The filter basket of a pool robot has a polypropylene frame with open sides. This piece is the filter in one of its two short sides.

- The side's inner face is flat. Its opening is 65.7 mm wide at the foot, 91.8 mm at the top and 157.5 mm high, measured along the face. One frame bar, 5 mm wide, crosses it at about half height.
- The frame's wall is 2.5 mm thick, and at least 3 mm of it lies beside the opening.
- Hold back grit of 100 micron and larger.
- A clogged screen sees 0.05 bar from inside.
- It is rinsed with a hose, week after week, in chlorinated water.
- No gap may open at the edge.
- Needed: 120,000 a year.

I use a woven polyester mesh with 70 micron openings, which is finer than the 100 asked. It is thin, takes chlorine and rinses clean.

One blank spans both halves of the opening. Two smaller ones would double the pieces to lay in and add two edges at the bar. The blank is a plain trapezium, 69 mm wide at the foot, 96 mm at the top and 162 mm high, so it laps the frame by 2 mm all round and stays within its 3 mm border. The frame is moulded over that lap and over the strip at the bar, so there is no seam for grit to pass. At 0.05 bar each half carries about 86 x 70 mm x 0.005 MPa = 30 N, and the bar halves the free area. The shorter span, which governs the bulge, only drops from about 79 mm to 73 mm in the lower half and 70 mm in the upper.

Straight edges suit a steel-rule die, which cuts one blank a stroke.

CAD program (build123d, mm):

```python
"""Short screen."""

import math
from build123d import *

WALL = 2.5
RIM_Z = 213
BASKET_HIGH, BASKET_LOW, BASKET_BOTTOM, BASKET_CHAMFER = (204, 130), (176, 102), 44.5, 15
BAR_W = 5
SILL_Z = 55
MESH_T = 0.5
MESH_LAP = 2


def outline(corners, inset=0.0):
    """A closed outline through corners (u, v) or (u, v, radius), moved in by inset."""
    spots = [Vector(c[0], c[1]) for c in corners]
    turn = math.copysign(1, sum(a.cross(b).Z for a, b in zip(spots, spots[1:] + spots[:1])))
    ends = []
    for k, corner in enumerate(corners):
        come, go = (spots[k] - spots[k - 1]).normalized(), (spots[(k + 1) % len(spots)] - spots[k]).normalized()
        left, bend = Vector(-come.Y - go.Y, come.X + go.X), math.copysign(1, come.cross(go).Z)
        at = spots[k] + left * (turn * inset / (1 + come.dot(go)))
        if len(corner) < 3 or not corner[2]:
            ends.append((at,))
            continue
        r, half = max(corner[2] - inset * turn * bend, 0.3), math.acos(come.dot(go)) / 2
        ends.append((at - come * r * math.tan(half), at + (go - come).normalized() * r * (1 / math.cos(half) - 1), at + go * r * math.tan(half)))
    edges = []
    for here, there in zip(ends, ends[1:] + ends[:1]):
        edges += [Edge.make_three_point_arc(*here)] if len(here) == 3 else []
        edges.append(Edge.make_line(here[-1], there[0]))
    return Wire(edges)


def both_sides(half):
    return [*half, *[(-c[0], *c[1:]) for c in reversed(half) if c[0]]]


def basket_corners(z, depth=0.0):
    """The eight corners of the basket's wall at height z, depth under its outside."""
    share = (z - BASKET_BOTTOM) / (RIM_Z - BASKET_BOTTOM)
    x, y = [(low + (high - low) * share) / 2 - depth for low, high in zip(BASKET_LOW, BASKET_HIGH)]
    cut = BASKET_CHAMFER - depth * (2 - math.sqrt(2))
    return both_sides([(x - cut, -y), (x, cut - y), (x, y - cut), (x - cut, y)])


def basket_face(k):
    """Face k of the eight: its inside as a plane (x level, y upward, z outward, origin at the foot's middle), and its two ends at a height, in that plane."""
    ends = lambda z: [Vector(*basket_corners(z, WALL)[(k + j) % 8], z) for j in (0, 1)]
    (a, b), (c, d) = ends(BASKET_BOTTOM), ends(RIM_Z)
    plane = Plane((a + b) / 2, x_dir=b - a, z_dir=(b - a).cross(c - a))
    return plane, lambda z: [plane.to_local_coords(p) for p in ends(z)]


def basket_panel(k, lap=0.0):
    """The outline of the screen in face k, grown by lap."""
    _, ends = basket_face(k)
    (a, b), (c, d) = ends(SILL_Z - lap), ends(RIM_Z - 1 + lap)
    post = BAR_W / 2 + 0.5 - lap
    return [(a.X + post, a.Y), (b.X - post, b.Y), (d.X - post, d.Y), (c.X + post, c.Y)]


k = 1

with BuildPart() as screen:
    with BuildSketch():
        add(Face(outline(basket_panel(k, MESH_LAP))))
    extrude(amount=MESH_T)

result = screen.part
```
